Two fingers of a robot gripper slide on this piece, which is fixed to the front of their servo. 500 a year.

Datum: servo axis, z = 0 at its front tabs, x along the slide. M2 tab holes: x = ±13.5, y = 6.5 and 30.5. The servo's cover (|x| below 10.8) rises 2.8 mm and its 22 mm horn 6 mm. From z = 6 to 10.8 a crank and the ends of its links sweep a 14.3 mm radius, with the links running out along x.

The fingers straddle your part. Their inner faces are at y = ±18.15 and their undersides at z = 11.15. Teeth reach in to y = ±16.55, from z = 5.85 to 8.25. The fingers are 19 mm long in x, and at full opening their outer ends are at x = ±38.

With the fingers wide open, a stalled servo pulls each with 98 N; after friction, an estimated 82 N reaches the object at z = 33. At the very end of closing the pull can rise to 120 N. Dry rooms.

The rail needs a channel for the crank, a groove on each outer side and ears on the servo. I mould it in black ABS, with a slide for each groove and 1° of draft on the channel.

It is 76 mm long, so the fingers stay fully supported when open. The channel is 29.2 mm wide at its floor, which clears the links' ends by 0.3 mm. The floor is 2 mm thick and has a 23 mm hole for the horn.

The grooves are 3.2 mm wide and 1.6 mm deep, giving the teeth 0.15 mm of play at the front and in depth. A stalled finger tilts, and each tooth lifts its lip with about 82 × 23 / 13 / 2 = 73 N. The wall behind the groove, about 1.7 mm, is the weak place; this needs a test at stall, both wide open and fully closed.

Ears 3 mm thick lie on the tabs beside the cover and take four M2 screws. The lower two heads sit in 4.4 mm holes through the floor.

The model, in build123d:

```python
"""Gripper rail."""

from types import SimpleNamespace as Sizes
from build123d import *

CLEAR = {2: 2.4, 2.5: 2.9, 3: 3.4}  # clearance holes, ISO 273 medium
WINDOW_GAP = 0.2  # round a servo's cover where it passes through a plate
SMALL = Sizes(nose=11.5, tail=38.5, half=16, body=11.1, body_end=35, tab=16, front=18.8, back=19, face=22,  # Dynamixel AX-12A
              cover_half=10.8, cover_from=-7, cover_to=30, side=13.5, side_holes=(6.5, 14.5, 22.5, 30.5), end=36, end_holes=8,
              rail=5.5, wall=2, socket=(5, 19), horn=22, horn_t=4.5, circle=16, thread=2, panel=(13, 0.8, 21), case_screw=(10.5, 32.7), case_head=(3, 1.2))
FORK_TOP = 34.5
HEAD_POCKET = 4.4
WALL = 2
INSIDE_R = 0.8
DRAFT = 1
RAIL_LENGTH, RAIL_HALF, RAIL_INSIDE, RAIL_BACK, RAIL_FRONT = 76, 18, 14.6, 3, 11
GROOVE_FROM, GROOVE_TO, GROOVE_DEPTH, EAR_FLARE, EAR_KNEE = 5.2, 8.4, 1.6, 24, 28
UP = (Align.CENTER, Align.CENTER, Align.MIN)


def small_tab_holes(*rows):
    return [(x * SMALL.side, SMALL.side_holes[k]) for k in rows for x in (-1, 1)]


s, floor = SMALL, RAIL_BACK + WALL
inner = s.cover_half + WINDOW_GAP
low = s.side_holes[0] - 4
with BuildPart() as rail:
    with BuildSketch(Plane.XY.offset(RAIL_BACK)):
        Rectangle(RAIL_LENGTH, 2 * RAIL_HALF)
    extrude(amount=RAIL_FRONT - RAIL_BACK, taper=DRAFT)
    with BuildSketch(Plane.XY.offset(floor)):
        Rectangle(2 * RAIL_LENGTH, 2 * RAIL_INSIDE)
    extrude(amount=RAIL_FRONT, taper=-DRAFT, mode=Mode.SUBTRACT)
    fillet(rail.edges().filter_by(Axis.X).filter_by_position(Axis.Z, floor - 0.1, floor + 0.1), INSIDE_R)
    with Locations([(0, y * RAIL_HALF, GROOVE_FROM) for y in (-1, 1)]):
        Box(RAIL_LENGTH, 2 * GROOVE_DEPTH, GROOVE_TO - GROOVE_FROM, align=UP, mode=Mode.SUBTRACT)
    with BuildSketch():  # ears, which lie on the servo's front tabs
        Polygon((inner, low), (s.half, low), (s.half, RAIL_HALF - WALL), (EAR_FLARE, RAIL_HALF - WALL), (EAR_FLARE, RAIL_HALF + 1),
                (s.half, EAR_KNEE), (s.half, FORK_TOP), (inner, FORK_TOP), align=None)
        mirror(about=Plane.YZ)
    extrude(amount=RAIL_BACK)
    with Locations((0, 0, RAIL_BACK)):
        Cylinder(s.horn / 2 + 0.5, WALL, align=UP, mode=Mode.SUBTRACT)
        with Locations(small_tab_holes(0)):
            Cylinder(HEAD_POCKET / 2, WALL, align=UP, mode=Mode.SUBTRACT)
    with Locations(small_tab_holes(0, 3)):
        Hole(CLEAR[2] / 2)

result = rail.part
```
